One sheet of the iron core in a servo motor with twelve coils, one on each tooth. Datum: the axis, with a tooth at 0°.

- Housing: aluminium bore 62 H7; the core is bonded in warm.
- Rotor: 32 mm across; rotor and core may together stand 0.2 mm off centre.
- Housing pin: 3 mm wide, reaches in to radius 30 at 270°.
- End insulators: 1.3 mm pegs at radius 28.9, at 30° and 150°.
- Winding: a needle lays wire 0.62 mm thick through the slot's mouth, in a lane 1.4 mm wide.
- Flux: 0.32 mWb a tooth over a 50 mm core, at up to 400 Hz. Iron loss about 30 W at most.
- Need: cores for 10,000 motors, about a million sheets a year. Cost counts for more than the last watt.

At 400 Hz plain steel sheet would lose far too much, so this is electrical steel. M400-50A at 0.5 mm should come close to the 30 W; thinner sheet runs cooler, but means more strokes and dearer strip. A million a year calls for a progressive die.

The 4.4 mm tooth carries 0.32 mWb / (4.4 × 50 mm²) = 1.45 T, below saturation. The yoke is 2.5 mm at its thinnest, in the middle of each slot, and takes a little over half a tooth's flux, just under 1.5 T.

The 33 mm bore leaves an air gap of 0.5 mm, well over the 0.2 mm of error. A 2 mm slot mouth passes the needle, and the tooth tips beside it spread the field.

The outside is 61.94 mm, so the stack slides into the bore with room for glue. The 3.1 mm notch and the 1.45 mm peg holes all lie behind teeth, where the yoke is nearly 3.5 mm thick.

The model, in build123d:

```python
"""Stator lamination."""

from math import cos, hypot, radians, sin
from build123d import *

STATOR_BORE = 62
DOWEL_D = 3
SLOTS = 12
SHEET_T = 0.5
SHEET_D, AIR_BORE = STATOR_BORE - 0.06, 33
TOOTH_W, TOOTH_TIP, TOOTH_ROOT, SLOT_MOUTH, SLOT_R = 4.4, 17.4, 27.5, 2, 0.3
HALF_PITCH = 180 / SLOTS
NOTCH_W, NOTCH_FLOOR = DOWEL_D + 0.1, 29.8  # runs over the housing's dowel
PEG_D = 1.3
PEG_PLAY = 0.15
STACK_PEG_ANGLES = (30, 150)
TERMINAL_R = 28.9


def polar(r, angle):
    return r * cos(radians(angle)), r * sin(radians(angle))


STACK_PEGS = [polar(TERMINAL_R, angle) for angle in STACK_PEG_ANGLES]

with BuildPart() as lamination:
    with BuildSketch() as sheet:
        Circle(SHEET_D / 2)
        RegularPolygon(TOOTH_ROOT, SLOTS, major_radius=False, rotation=HALF_PITCH, mode=Mode.SUBTRACT)
        with PolarLocations(TOOTH_ROOT, SLOTS):
            Rectangle(TOOTH_ROOT - AIR_BORE / 2, TOOTH_W, align=(Align.MAX, Align.CENTER))
        RegularPolygon(TOOTH_TIP, SLOTS, major_radius=False, rotation=HALF_PITCH)
        Circle(AIR_BORE / 2, mode=Mode.SUBTRACT)
        with PolarLocations(TOOTH_TIP, SLOTS, HALF_PITCH):
            Rectangle(4, SLOT_MOUTH, mode=Mode.SUBTRACT)
        fillet([v for v in sheet.vertices() if hypot(v.X, v.Y) < TOOTH_ROOT + 2 and abs(v.Y) > 0.01], SLOT_R)
        with Locations((0, -SHEET_D / 2)):
            RectangleRounded(NOTCH_W, SHEET_D - 2 * NOTCH_FLOOR, SLOT_R, mode=Mode.SUBTRACT)
        with Locations(STACK_PEGS):
            Circle((PEG_D + PEG_PLAY) / 2, mode=Mode.SUBTRACT)
    extrude(amount=SHEET_T)

result = lamination.part
```
